- Clamps an air hose on a barbed fitting; the tool has one at each end of its hose, so 400,000 a year.
- Datum: the fitting's flat shoulder, distances along the barb, mm.
- Hose: braided rubber, 12.5 outside, 6 bore, its end close to the shoulder.
- Barb: 6 at the root, three teeth of 6.8 that peak at 4, 7.5 and 11; ends at 14.5.
- The ferrule is slipped on the hose first, and the barb is then pushed through it. The assembly line has a press; the hose allows no heat.
- At 13 bar proof the air pushes hose and fitting apart with 47 N.
- Outdoors, -10 to 60 °C.

Closing it cold calls for a thin, ductile cup. Cartridge brass C260, 0.5 mm thick, is deep drawn and its end pierced. The blank is about 33 mm for a 14 mm cup, too much for one draw, so it is annealed between draws. The bottom corner has a 2 mm radius.

The cup is 13 mm inside, an easy slip over the hose, and 16.5 mm long, so it covers the whole barb. The 7 mm hole lets the 6.8 mm teeth through, while the end wall stops the hose.

Crimping presses six flats to 12.5 mm across, from 3.5 to 13 mm, which covers all three teeth. Inside the flats 11.5 mm remains. Over a tooth the rubber wall goes from 3.25 to 2.35 mm, a squeeze of 28%. The ends stay round, so no edge cuts the hose.

The part in CadQuery (millimetres):

```python
"""Ferrule."""

import cadquery as cq

FERRULE_D, FERRULE_L, FERRULE_T, FERRULE_R, FERRULE_HOLE = 14, 16.5, 0.5, 2, 7
CRIMP_AF, CRIMP_FROM, CRIMP_TO, CRIMP_RAMP = 12.5, 3.5, 13, 1


def ferrule_form(inset, crimped, length=FERRULE_L):
    """The solid inside the ferrule's outer face, or inside its inner face with an inset of one thickness."""
    form = (
        cq.Workplane("XY", origin=(0, 0, inset))
        .circle(FERRULE_D / 2 - inset)
        .extrude(length - inset)
        .faces("<Z")
        .edges()
        .fillet(FERRULE_R - inset)
    )
    if crimped:
        flat, rim = CRIMP_AF / 2 - inset, FERRULE_D / 2 - inset + 0.1
        jaw = (
            cq.Workplane("XZ")
            .polyline([(flat, CRIMP_FROM), (rim, CRIMP_FROM - CRIMP_RAMP), (rim, CRIMP_TO + CRIMP_RAMP), (flat, CRIMP_TO)])
            .close()
            .extrude(FERRULE_D / 2, both=True)
        )
        for angle in range(30, 390, 60):
            form = form.cut(jaw.rotate((0, 0, 0), (0, 0, 1), angle))
    return form


crimped = True

ferrule = (
    ferrule_form(0, crimped)
    .cut(ferrule_form(FERRULE_T, crimped))
    .cut(cq.Workplane("XY").circle(FERRULE_HOLE / 2).extrude(2 * FERRULE_T, both=True))
)

result = ferrule
```
